This is the rotating top of a drone's outrunner motor, which joins the magnet ring, shaft and propeller, turns at up to 3,840 rpm and carries 140 N of thrust and 5 N m. Heights are from the motor's foot, on its axis: the steel ring, 89 mm outside and 86 mm inside, stands from 9 to 27 mm, lined with magnets up to 24.5 mm, round a wound stator 81 mm across whose coils also end at 27 mm; a fixed bearing post 30 mm across ends at 30 mm, with a spring washer up to 30.8 mm on the 15.8 mm inner ring; and the 12.04 mm shaft has a 16 mm head that seats at 42 mm. There the propeller is bolted on by four M4 screws on a 24 mm circle, its flat yoke covers a strip right across the top, 34 mm wide in the middle and 24 mm at the pivots 30 mm out on either side, air has to reach the windings, rain will follow it, and 12,000 are made a year.

Thrust pulls this part up against the shaft's head at every take-off, so it wants a sound metal without pores. It is forged in 6061-T6 and then turned. From bar about three quarters of the metal would become chips: some 25 of 106 cm³ remain.

The centre is a hub 34 mm across and 10 mm thick, deep enough for the M4 threads and a long press fit on the shaft. A nose of 7.7 mm radius reaches down to the spring washer, while the rest of the hub stays 2 mm above the bearing post.

From there a 1.8 mm web and a sloping shoulder run out to the rim, with 2 mm rounds in the corners underneath. A short spigot centres the magnet ring. The ring's 5 N m makes only 116 N at that radius, about 0.25 MPa in the bond, and goes straight to the propeller screws without loading the shaft. Eight 10 mm holes in the web, at a radius of 25 mm, let air in. The propeller's yoke covers four of them but for a sliver, so the four beside it have to be enough: they give 314 mm², whichever way round it is bolted on. With 7 mm holes at a radius of 24 mm the yoke would leave only 154 mm². The larger holes just fit the flat of the web, between the rounds underneath.

CAD program (build123d, mm):

```python
"""Motor bell."""

import math
from build123d import *

MOTOR_D = 89
POST_H = 30
BEARING_BORE = 12
RING_Z = 9
RING_H = 18
RING_BORE = 86
BELL_RIM, BELL_TOP, BELL_TOP_R, BELL_WALL = 36.5, 42, 31, 1.8
BELL_HUB_D, BELL_HUB_Z, BELL_NOSE_R = 34, 32, 7.7
BELL_VENTS, BELL_VENT_R, BELL_VENT_D = 8, 25, 10  # the propeller's yoke covers four; the four beside it pass the air
WAVE_H = 0.8
BELL_NOSE_Z = POST_H + WAVE_H
PROP_SCREW_R = 12
DOWN = (Align.CENTER, Align.CENTER, Align.MAX)


def polar(radius, degrees):
    return radius * math.cos(math.radians(degrees)), radius * math.sin(math.radians(degrees))


def square(radius):
    return [polar(radius, 45 + 90 * k) for k in range(4)]


def bell_inside():
    """From the nose that bears on the preload washer out to the spigot's end."""
    under, wall = BELL_TOP - BELL_WALL, RING_BORE / 2 - 1.3
    return [(BELL_NOSE_R, BELL_NOSE_Z), (BELL_NOSE_R + 2, BELL_HUB_Z), (BELL_HUB_D / 2, BELL_HUB_Z), (BELL_HUB_D / 2 + 1, under), (BELL_TOP_R - 0.4, under), (wall - 0.6, BELL_RIM - 0.6), (wall, RING_Z + RING_H - 2)]


def bell_outside():
    """From the spigot for the magnet ring, past the groove, to the top."""
    r, rim, spigot = MOTOR_D / 2, RING_Z + RING_H, RING_BORE / 2 - 0.02
    return [(spigot - 0.3, rim - 2), (spigot, rim - 1.7), (spigot, rim), (r, rim), (r, rim + 4), (r - 0.6, rim + 4.8), (r, rim + 5.6), (r, BELL_RIM), (BELL_TOP_R, BELL_TOP)]


def bell_body(points):
    """Revolved, with the corners under its web rounded."""
    under_web = bell_inside()[3:6]
    with BuildPart() as body:
        with BuildSketch(Plane.XZ) as section:
            Polygon(*points, align=None)
            fillet(section.vertices().filter_by(lambda v: any(math.dist((v.X, v.Y), corner) < 0.01 for corner in under_web)), 2)
        revolve(axis=Axis.Z)
    return body.part


with BuildPart() as bell:
    add(bell_body([(BEARING_BORE / 2, BELL_NOSE_Z), *bell_inside(), *bell_outside(), (BEARING_BORE / 2, BELL_TOP)]))
    with Locations((0, 0, BELL_TOP)):
        with Locations(*square(PROP_SCREW_R)):
            Cylinder(2, BELL_TOP - BELL_HUB_Z, align=DOWN, mode=Mode.SUBTRACT)  # M4
        with PolarLocations(BELL_VENT_R, BELL_VENTS, start_angle=180 / BELL_VENTS):
            Cylinder(BELL_VENT_D / 2, BELL_WALL, align=DOWN, mode=Mode.SUBTRACT)

result = bell.part
```
